We need a cross plate for the chassis of a two-tonne tracked robot. Plates stand in pairs, 186 mm apart, and hold the suspension arms between them. Sizes are from the centreline (x) and the ground (z), alike on both sides.

- Rails, hollow sections with outer corners rounded to 12 mm: x 380 to 440, z 250 to 370. Floor underside: z 326.
- Arm pivot pin, 30 mm: (280, 185). Rebound pin, 30 mm: (470, 125).
- Spring's upper seat, welded between the plates: x 440 to 500, z 346 to 362.
- Hose grommet for a 56 mm hole: (325, 285).

The arm's end plate stands from x = 505 outward; with the arm swung 3.5° up, where it meets its rubber stop, its top edge leans in to x = 502. A hard strike crushes the stop until the spring is solid, at 5.8°, and brings that edge to x = 499.4, z 252. Stay at least 80 mm above the ground. A kerb strike puts up to 59 kN downward on one pivot hole, and the spring lifts its seat with up to 8 kN a plate. Mud and water are constant. 160 a year.

One plate can tie both rails, the floor, four pins and two spring towers together, so I cut it whole from 10 mm S355 by laser. The worst pin load gives 59,000 / (30 × 10) = 197 MPa of bearing pressure, well under the 355 MPa yield.

The outline follows the loads. Between the arms it is only a web from z 250 to 326, under the floor. Legs go down to 125 mm round the pivot pins and to 97 mm round the rebound pins. Outside the rails it rises to 378 mm, past the spring seat, so that the seat can be welded along both sides. An outer edge straight up at x = 500 would be struck by the arm's end plate when the rubber stop is crushed, with an overlap of 0.6 mm. So this edge is drawn in to x = 496 from z 200 to 300, which leaves 3.4 mm and touches neither the rebound pin's hole nor the seat. A 60 mm hollow section may be 0.6 mm over its size, so with notches only 0.1 mm a side wider than the rails the plate might not go on. They are open by 1 mm a side, x 379 to 441, which the fillet welds still bridge.

Inner corners are round. Welding pulls the plates about, so the pin holes are reamed in line afterwards. Cut at their finished 30 mm, they would leave nothing to ream: the laser cuts these four at 27 mm, so that there is 1.5 mm a side to bore and ream away. The plate is too large to tumble, and its cut edges are brushed to a 0.3 mm round before welding.

CAD program (CadQuery, mm):

```python
"""Bulkhead. A cross plate that carries the rails, the arms' pins and the spring towers.
Drawn flat: x from the centreline, y up from the ground (the brief's z), and z = 0 in the middle of its thickness."""

import math
import cadquery as cq

CLEARANCE = 250
RAIL_W = 60
RAIL_X = 440  # outer face
BAY_X = RAIL_X - RAIL_W
FLOOR_Z, FLOOR_T = 336, 10  # top face
PLATE = 10
WELD_GAP = 1  # a side, as a rail may be 0.6 over its width
PIVOT_Z = 185
ARM_X = 280  # the arm's pin
ARM_PIN = 30
PIN_HOLE = 27  # as cut; bored and reamed in line to the pins' 30 after welding
ARM_DOWN = 42
TOWER_X = 500
WAIST_X, WAIST_FROM, WAIST_TO = 496, 200, 300  # clears the arm's end plate when the rubber stop is crushed
TOWER_EAR = 378
TOWER_FOOT = 125
DROOP_X = 470
ARM_RANGE = (-1, 3.5)  # degrees that the arm swings from level, down and up
DROOP_PIN = (DROOP_X, PIVOT_Z - ARM_DOWN - ARM_PIN / 2 + (DROOP_X - ARM_X) * math.tan(math.radians(ARM_RANGE[0])))
HOSE_WAY = (325, 285)  # through the bulkheads

inside, outside, floor = BAY_X - WELD_GAP, RAIL_X + WELD_GAP, FLOOR_Z - FLOOR_T

# the right half's round corners: x, y, radius
corners = [(ARM_X - 70, CLEARANCE, 20), (ARM_X - 45, TOWER_FOOT, 25), (DROOP_X - 60, TOWER_FOOT, 20),
           (DROOP_X - 30, DROOP_PIN[1] - 28, 20), (TOWER_X, DROOP_PIN[1] - 28, 20),
           (TOWER_X, WAIST_FROM - 14, 20), (WAIST_X, WAIST_FROM - 4, 20), (WAIST_X, WAIST_TO + 4, 20), (TOWER_X, WAIST_TO + 14, 20),
           (TOWER_X, TOWER_EAR, 16), (outside, TOWER_EAR, 3),
           (outside, CLEARANCE, 5), (inside, CLEARANCE, 5)]

half = (
    cq.Workplane("XY", origin=(0, 0, PLATE / 2))
    .polyline([(0, CLEARANCE), *((x, y) for x, y, _ in corners), (inside, floor), (0, floor)])
    .close()
    .extrude(-PLATE)
)
for x, y, radius in corners:
    half = half.edges(cq.selectors.NearestToPointSelector((x, y, 0))).fillet(radius)

half = half.pushPoints([(ARM_X, PIVOT_Z), DROOP_PIN]).hole(PIN_HOLE)
half = half.pushPoints([HOSE_WAY]).hole(56)

result = half.union(half.mirror("YZ"))
```
